- Keeps a swinging link at its distance from a crawler's hull. Two per crawler, 300 a year.
- It sits on the 8 mm shoulder of a screw that is fixed in the hull and carries the link's load.
- From the hull's side face to the link's plastic bush: 9.8 mm. The bush's flange is 15 mm across.
- It sees only light sideways pushes from the link, while the link swings through 54°.
- Sewage, and now and then a pressure washer.

The screw takes the load, so this is only a distance piece, and a plain sleeve is enough. I turn it from 303 stainless, which cuts well and stands the wet.

Length matters most. At 9.7 mm it leaves 0.1 mm beside the bush, so the link swings freely but cannot wander toward the hull.

The bore is 8.2 mm, an easy slide on the shoulder. The outside is 12 mm: a wall of 1.9 mm, whose face lies wholly on the 15 mm flange. Chamfers of 0.3 mm on all four edges keep a burr from cutting the plastic. The bore needs them as much as the outside, because one of its edges lies on the flange too. They leave a flat face 1.3 mm wide, plenty for light pushes.

CAD program (build123d, mm):

```python
"""Pivot spacer."""

from functools import cache
from build123d import *

PLAY = 0.1
HULL_W = 90
SIDE = HULL_W / 2
LINK_X = 55.8
SPACER_D = 12
PIVOT_D = 8
UP = (Align.CENTER, Align.CENTER, Align.MIN)


def sleeve(bore, outside, length):
    with BuildPart() as part:
        Cylinder(outside / 2, length, align=UP)
        Cylinder(bore / 2, length, align=UP, mode=Mode.SUBTRACT)
        chamfer(part.edges().filter_by(GeomType.CIRCLE), 0.3)  # the bore's edges too
    return part.part


@cache
def make_pivot_spacer():
    return sleeve(PIVOT_D + 2 * PLAY, SPACER_D, LINK_X - 1 - PLAY - SIDE)


result = make_pivot_spacer()
```
